This upright carries the left end of a desktop robot's bridge and hides its cables; 200 a year. From the middle of its foot on the inner face (x outward, y backward, z up), it stands against a base side with M5 T-slots at z = 25 and 93.5 and 5 mm dowel holes at y = −12, z = 10 and 80, and against a beam end centred on z = 408 with M5 threads at y = −5 and 28 and dowel holes at y = 11.5, all at z = 370 and 446. Cables enter from the base at y = 16, z = 55 and leave into the beam at z = 401. A screen arm (four M5 at y = −0.8 ± 13, z = 371.9 ± 8) adds 9 N m outside, an M12 cable gland sits at y = 16, z = 66, a front cover needs M4 at x = 20, z = 390 and 426, a cap on the top needs M3 at x = 14, y = ±37, and the bridge pushes sideways with 63 N.

A cable duct that is also a post suggests a hollow section, and at this volume an extrusion in 6063-T6, sawn to 452 mm, needs only holes and openings.

The section is 28 x 80 mm with 5 mm faces and 6 mm ends. Sideways, I = (80 × 28³ − 68 × 18³) / 12 = 113,000 mm⁴. As a cantilever from the upper slot, 315 mm long, it bends 63 × 315³ / (3 × 69,000 × 113,000) = 0.08 mm. The screen arm's 9 N m, 278 mm above that slot, adds 9,000 × 278 × (315 − 278 / 2) / (69,000 × 113,000) = 0.06 mm, so 0.14 mm in all.

Screws clamp only the inner wall. Holes of 9.5 mm in the outer wall let their 8.5 mm heads through. Dowels are pressed into 4.98 mm holes in the inner wall and set the bridge square.

The cable openings are 34 mm wide, at z = 38 to 72 and 378 to 424. Both lie outside the free span between base and beam screws, so they don't weaken it. Arm and gland are threaded into the 5 mm outer wall, and the cover into the 6 mm front.

The part in build123d (millimetres):

```python
"""Left column. It is drawn with x outward and mirrored at the end, so in the finished part outward is -x."""

import math
from build123d import *

PITCH = {3: 0.5, 4: 0.7, 5: 0.8, 6: 1, 8: 1.25}
CLEAR = {3: 3.4, 4: 4.5, 5: 5.5, 6: 6.6, 8: 9}
COUNTERBORE = {3: 6, 4: 8, 5: 9.5, 6: 11}
LEAD_IN, SMALL_LEAD_IN = 0.5, 0.3
FIT = 0.02  # a dowel's hole is reamed so much under size to hold it
UP = (0, 0, 1)
LEFT = (-1, 0, 0)
RIGHT = (1, 0, 0)
FRONT = (0, -1, 0)
BOTH = (-1, 1)
BASE_W = 630
BASE_Z = 18
SLOT_Z = (25, 93.5)
COLUMN_W, COLUMN_D, COLUMN_H, COLUMN_Y = 28, 80, 452, 467
COLUMN_IN, COLUMN_OUT, COLUMN_END = 5, 5, 6  # walls
COLUMN_BOLT_Y = 28
COLUMN_GROOVE_Y = 22
COLUMN_X = BASE_W / 2 + COLUMN_W
COLUMN_SEAM_Y = 35
SEAM = (1.2, 0.5)
BRIDGE_DOWEL, SIDE_DOWELS, BEAM_DOWELS = 5, [(-12, 10), (-12, 80)], [(11.5, s * 38) for s in BOTH]
BEAM_Z = 426
BEAM_PORTS = [(y, s * 38) for y in (-5, 28) for s in BOTH]
COVER_SCREW = (335, 18)
DUCT_Y = 483
DUCT_W = 34
DUCT_LOW = (38, 72)
DUCT_HIGH = (378, 424)
SCREEN_GLAND = (483, 66)
GLAND_M = 12
BOX_AT = (-438, 230, 416)
BOX_TILT = 24
BOX_SWIVEL = 4
TILT_AT = (100, 16)
BAR_PITCH = 163
ARM_PIVOT = 16
ARM_SCREWS = [(s * 13, t * 8) for s in BOTH for t in BOTH]
SCREEN = Pos(BOX_AT) * Rot(Z=BOX_SWIVEL) * Rot(X=-BOX_TILT)
KNUCKLE_AT = (SCREEN * Pos(0, *TILT_AT)).position
ARM_ANGLE = math.degrees(math.acos((-COLUMN_X - ARM_PIVOT - KNUCKLE_AT.X) / BAR_PITCH))
ARM_Y = KNUCKLE_AT.Y + BAR_PITCH * math.sin(math.radians(ARM_ANGLE))
CUT = Mode.SUBTRACT
UNDER = (Align.CENTER, Align.CENTER, Align.MAX)


def facing(point, way):
    return Plane(Vector(point), z_dir=way).location


def level(points, z, dx=0, dy=0):
    return [(x + dx, y + dy, z) for x, y in points]


def about(size, middle=0):
    return middle - size / 2, middle + size / 2


def rect(us, vs, radius=0, mode=Mode.ADD):
    """A rectangle between limits, in the open sketch."""
    width, height = abs(us[1] - us[0]), abs(vs[1] - vs[0])
    with Locations((sum(us) / 2, sum(vs) / 2)):
        RectangleRounded(width, height, radius, mode=mode) if radius else Rectangle(width, height, mode=mode)


def drilled(points, way, d, depth):
    with Locations(*[facing(p, way) for p in points]):
        Cylinder(d / 2, depth, align=UNDER, mode=CUT)


def tapped(points, way, m, depth, blind=True):
    """A thread at its major diameter; under a blind one the tap drill goes three pitches further."""
    drilled(points, way, m, depth)
    if blind:
        drilled(points, way, m - PITCH[m], depth + 3 * PITCH[m])


def bored(points, way, d, depth, lead=LEAD_IN):
    """A fitting bore with its lead-in chamfer."""
    drilled(points, way, d, depth)
    with Locations(*[facing(p, way) for p in points]):
        Cone(d / 2, d / 2 + lead, lead, align=UNDER, mode=CUT)


def dowel_holes(points, way, d, depth, blind=False):
    """Reamed holes; under a blind one the drill goes further than the reamer."""
    bored(points, way, d, depth, SMALL_LEAD_IN)
    if blind:
        drilled(points, way, round(d) - 0.15, depth + 1)


def column_section():
    with BuildSketch() as section:
        rect((0, COLUMN_W), about(COLUMN_D), 1.5)
        rect((COLUMN_IN, COLUMN_W - COLUMN_OUT), about(COLUMN_D - 2 * COLUMN_END), 0.6, CUT)
        for s in BOTH:
            rect((0, 1.2), about(2, s * COLUMN_GROOVE_Y), mode=CUT)
            rect((COLUMN_W - SEAM[1], COLUMN_W), about(SEAM[0], s * COLUMN_SEAM_Y), mode=CUT)
    return section.sketch


def column_cap_screws():
    return [(0, s * (COLUMN_D - COLUMN_END) / 2) for s in BOTH]


def column_dowels():
    return SIDE_DOWELS + [(y, BEAM_Z - BASE_Z + z) for y, z in BEAM_DOWELS]


def column():
    bolts = [(s * COLUMN_BOLT_Y, z) for s in BOTH for z in SLOT_Z] + [(y, BEAM_Z - BASE_Z + z) for y, z in BEAM_PORTS]
    with BuildPart() as part:
        extrude(column_section(), COLUMN_H)
        drilled([(0, y, z) for y, z in bolts], LEFT, CLEAR[5], COLUMN_IN)
        drilled([(COLUMN_W, y, z) for y, z in bolts], RIGHT, COUNTERBORE[5], COLUMN_OUT)
        dowel_holes([(0, y, z) for y, z in column_dowels()], LEFT, BRIDGE_DOWEL - FIT, COLUMN_IN)
        tapped(level(column_cap_screws(), COLUMN_H, COLUMN_W / 2), UP, 3, 8)
        tapped([(COVER_SCREW[0] - BASE_W / 2, -COLUMN_D / 2, BEAM_Z - BASE_Z + s * COVER_SCREW[1]) for s in BOTH], FRONT, 4, COLUMN_END, blind=False)
        with BuildSketch(Plane.YZ):
            for heights in (DUCT_LOW, DUCT_HIGH):
                rect(about(DUCT_W, DUCT_Y - COLUMN_Y), heights, 4.5)
        extrude(amount=COLUMN_IN, mode=CUT)
    return part.part


with BuildPart() as part:
    add(column())
    tapped([(COLUMN_W, ARM_Y - COLUMN_Y + y, KNUCKLE_AT.Z - BASE_Z + z) for y, z in ARM_SCREWS], RIGHT, 5, COLUMN_OUT, blind=False)
    tapped([(COLUMN_W, SCREEN_GLAND[0] - COLUMN_Y, SCREEN_GLAND[1])], RIGHT, GLAND_M, COLUMN_OUT, blind=False)  # M12 x 1.5
    mirror(about=Plane.YZ, mode=Mode.REPLACE)

result = part.part
```
